A winch servo is mounted face-down on the flat front of a printed body, and something must fill the gap under its ears.

- The servo case is 40.4 × 20 mm and stands 7.5 mm beyond the ears' seating face.
- The case must not touch the body, but its 13 mm collar, 1.6 mm high, must enter a locating bore there.
- The ears are 56.5 mm long over all, with holes on 49.5 × 10 mm. Four M3 screws pass through into the body.
- Stall torque is 0.7 N m, with a wire pull of 58 N at the output.
- Fifty a year, indoors.

The height follows from the case: 7.5 mm plus 0.3 mm of clearance gives 7.8 mm. The ears then carry the load, and the collar still reaches 1.3 mm into its bore.

I make it a closed frame, printed in PETG on its wide foot. A 41 × 20.6 mm window leaves 0.3 mm round the case. The material is at the two ends, where the screws clamp it, with about 2.5 mm between each hole and the window. The long sides only tie the ends together, so they thin to 1.2 mm at the top. The outline tapers from 63 × 26.5 mm at the foot to 59 × 23 mm under the ears, which gives the servo a broader stand on the body.

The model, in CadQuery:

```python
"""Servo spacer."""

import cadquery as cq


def grid(across, high, about=(0, 0)):
    return [(about[0] + i * across / 2, about[1] + j * high / 2) for j in (-1, 1) for i in (-1, 1)]


M3_CLEAR = 3.4
SERVO_L = 40.4
SERVO_W = 20
SERVO_MID = -10.1
EAR_HOLES = grid(49.5, 10, (SERVO_MID, 0))
SERVO_WINDOW = (SERVO_L + 0.6, SERVO_W + 0.6)
SPACER_T, SPACER_FOOT, SPACER_HEAD = 7.8, (63, 26.5, 7), (59, 23, 5)


def rounded_rect(length, width, radius):
    return cq.Sketch().rect(length, width).vertices().fillet(radius)


window = (
    cq.Workplane("XY")
    .box(*SERVO_WINDOW, SPACER_T, centered=(True, True, False))
    .edges("|Z")
    .fillet(1)
)

spacer = (
    cq.Workplane("XY")
    .placeSketch(
        rounded_rect(*SPACER_FOOT),
        rounded_rect(*SPACER_FOOT).moved(cq.Location(cq.Vector(0, 0, 2))),
        rounded_rect(*SPACER_HEAD).moved(cq.Location(cq.Vector(0, 0, SPACER_T))),
    )
    .loft(ruled=True)
    .cut(window)
    .pushPoints([(x - SERVO_MID, y) for x, y in EAR_HOLES])
    .circle(M3_CLEAR / 2)
    .cutBlind(SPACER_T)
)

result = spacer
```
